This part closes the top of a robot station's control cabinet and carries the operator's console.

Dimensions are from the robot's upright axis, forward positive:
- The walls are 380 mm apart outside. Their top edge is level from −417 to 693 mm, then falls at 43° to the front at 1,025 mm. The front upright corners have a 45 mm radius.
- The robot's pedestal head passes through without touching. It spans −304 to 110 mm and is 220 mm wide. A rubber seal, 2 mm thick and bonded on the roof, hugs the head and reaches 14 mm out from it.
- On the slope, measured down from the break: a touch screen body 224 × 268 mm centred at 171 mm, and four 22 mm control units at 388 mm, 75 mm apart.
- Four spare 22 mm cable ports in the level part, at 456 and 591 mm, 92 mm either side of centre.

The load is a hand leaning on it. Dust and splashes must stay out. 120 a year.

Roof and console are one sheet with a single bend, so no seam lies across the top where water could stand. The pedestal takes the robot's load, which leaves 1.52 mm DC01 only a screen and a hand to carry. It is laser-cut with every opening, then folded down 43° over a 2 mm inside radius.

The pedestal opening is 420 × 226 mm, 3 mm clear all round, so the robot's movement isn't passed to the cabinet. That leaves 77 mm of sheet on either side. The rubber seal bridges the gap against dust and splashes, and has 11 mm of roof to stick to all round.

The screen's opening is 225 × 269 mm, and the control units get standard 22.3 mm holes. On the slope, the front corners are cut as ellipses of 61.5 × 45 mm; seen from above they match the walls' 45 mm radius. The panel lies on the wall edges and is welded there. Its outer edge is broken by 0.4 mm, because hands rest on it.

CAD program (build123d, mm):

```python
"""Top panel."""

import math
from dataclasses import dataclass
from build123d import *

BREAK = 0.4  # of the cut edges that a hand meets
PITCH = {3: 0.5, 4: 0.7, 5: 0.8, 6: 1, 8: 1.25, 10: 1.5, 12: 1.75, 20: 2.5, 9.728: 0.907, 13.157: 1.337}
DOWN = (0, 0, -1)
ARM_PLATE = 220
SHEET, BEND_R = 1.52, 2
CAB_REAR, CAB_FRONT, CAB_HALF, CAB_TOP, CAB_R = -417, 1025, 190, 1220, 45
KNEE_X, SLOPE = 693, 43
WALL_TOP = CAB_TOP - SHEET  # the top lies flat on the walls, and its welded edges are only broken, not rounded
SCREEN_BODY = (224, 268, 42)
SCREEN_DOWN = 171
BUTTON_DOWN, BUTTON_PITCH, BUTTON_HOLE = 388, 75, 22.3  # IEC 60947-5-1
TOP_PORTS = [(x, y) for x in (456, 591) for y in (-92, 92)]
BOX_X = (-304, -136)


@dataclass(frozen=True)
class Drilling:
    """kind: drill, flat (flat-bottomed), ream, tap (blind), tap through or mark (a notch in an edge). Threads are drawn at the major diameter."""

    at: tuple
    along: tuple
    d: float
    depth: float
    kind: str = "drill"
    sink: float = 0

    core = property(lambda h: round(h.d - PITCH[h.d], 1) if "tap" in h.kind else h.d)
    drilled = property(lambda h: h.depth + (3 * PITCH[h.d] if h.kind == "tap" else 0))


def polar(r, degrees):
    return r * math.cos(math.radians(degrees)), r * math.sin(math.radians(degrees))


def holes_at(points, z, along, d, depth, kind="drill", sink=0):
    return [Drilling((x, y, z), along, d, depth, kind, sink) for x, y in points]


def drill(holes):
    """Takes the holes out of the part that is being built."""
    for wide in (False, True):
        tools = []
        for h in holes:
            axis = Plane(h.at, z_dir=h.along)
            if wide:
                tools.append(Solid.make_cylinder(h.d / 2, h.depth, axis))
            elif h.kind == "tap":
                tools.append(Solid.make_cylinder(h.core / 2, h.drilled, axis))
            elif h.sink:
                tools.append(Solid.make_cone(h.sink / 2, h.d / 2, (h.sink - h.d) / 2, axis))
        if tools:
            add(tools, mode=Mode.SUBTRACT)


def outline(points, plane=Plane.XY):
    """A face through corners (u, v), or (u, v, radius)."""
    face = Face(Wire.make_polygon([p[:2] for p in points]))
    for u, v, radius in (p for p in points if len(p) == 3):
        face = face.fillet_2d(radius, [min(face.vertices(), key=lambda c: math.hypot(c.X - u, c.Y - v))])
    return plane.from_local_coords(face if face.normal_at().Z > 0 else -face)


def block(x0, x1, y0, y1, z0, z1, mode=Mode.ADD):
    add(Solid.make_box(x1 - x0, y1 - y0, z1 - z0, Plane((x0, y0, z0))), mode=mode)


def console(down=0, across=0):
    """On the sloping panel's face: x runs down it, z points out."""
    x, z = polar(1, -SLOPE)
    return Plane((KNEE_X + down * x - SHEET * z, across, WALL_TOP + down * z + SHEET * x), (x, 0, z), (-z, 0, x))


def button_places():
    return [(k - 1.5) * BUTTON_PITCH for k in range(4)]


SLOPE_LENGTH = (CAB_FRONT - KNEE_X) / math.cos(math.radians(SLOPE))
TOP_OPENING = (BOX_X[0] - 3, ARM_PLATE / 2 + 3, ARM_PLATE / 2 + 3)  # x0, x1, half width


def console_face(start):
    """The sloping panel from start down, with its cut-outs; x runs down it."""
    nose = CAB_R / math.cos(math.radians(SLOPE))
    with BuildSketch() as face:
        Polygon((start, -CAB_HALF), (SLOPE_LENGTH - nose, -CAB_HALF), (SLOPE_LENGTH, CAB_R - CAB_HALF), (SLOPE_LENGTH, CAB_HALF - CAB_R), (SLOPE_LENGTH - nose, CAB_HALF), (start, CAB_HALF), align=None)
        with Locations([(SLOPE_LENGTH - nose, side * (CAB_HALF - CAB_R)) for side in (-1, 1)]):
            Ellipse(nose, CAB_R)
        with Locations((SCREEN_DOWN, 0)):
            RectangleRounded(SCREEN_BODY[0] + 1, SCREEN_BODY[1] + 1, 1, mode=Mode.SUBTRACT)
        with Locations([(BUTTON_DOWN, y) for y in button_places()]):
            Circle(BUTTON_HOLE / 2, mode=Mode.SUBTRACT)
    return face.sketch.face()


start = 10
inner, outer = console(start).offset(-SHEET), console(start)
knee = KNEE_X + SHEET * math.tan(math.radians(SLOPE / 2))
profile = [(CAB_REAR, WALL_TOP), (KNEE_X, WALL_TOP, BEND_R), (inner.origin.X, inner.origin.Z), (outer.origin.X, outer.origin.Z), (knee, CAB_TOP, BEND_R + SHEET), (CAB_REAR, CAB_TOP)]
slope = console().from_local_coords(console_face(start))
with BuildPart() as top:
    extrude(outline(profile, Plane.XZ), CAB_HALF, both=True)
    extrude(slope, SHEET, -console().z_dir)
    skin = top.faces().filter_by(lambda f: f.normal_at().Z > 0.5)
    chamfer(skin.edges().filter_by(lambda e: abs(e.center().Y) > CAB_HALF - CAB_R or not CAB_REAR + SHEET < e.center().X < CAB_FRONT), BREAK)  # all round the outside
    block(*TOP_OPENING[:2], -TOP_OPENING[2], TOP_OPENING[2], WALL_TOP, CAB_TOP, Mode.SUBTRACT)
    drill(holes_at(TOP_PORTS, CAB_TOP, DOWN, BUTTON_HOLE, SHEET))

result = top.part
```
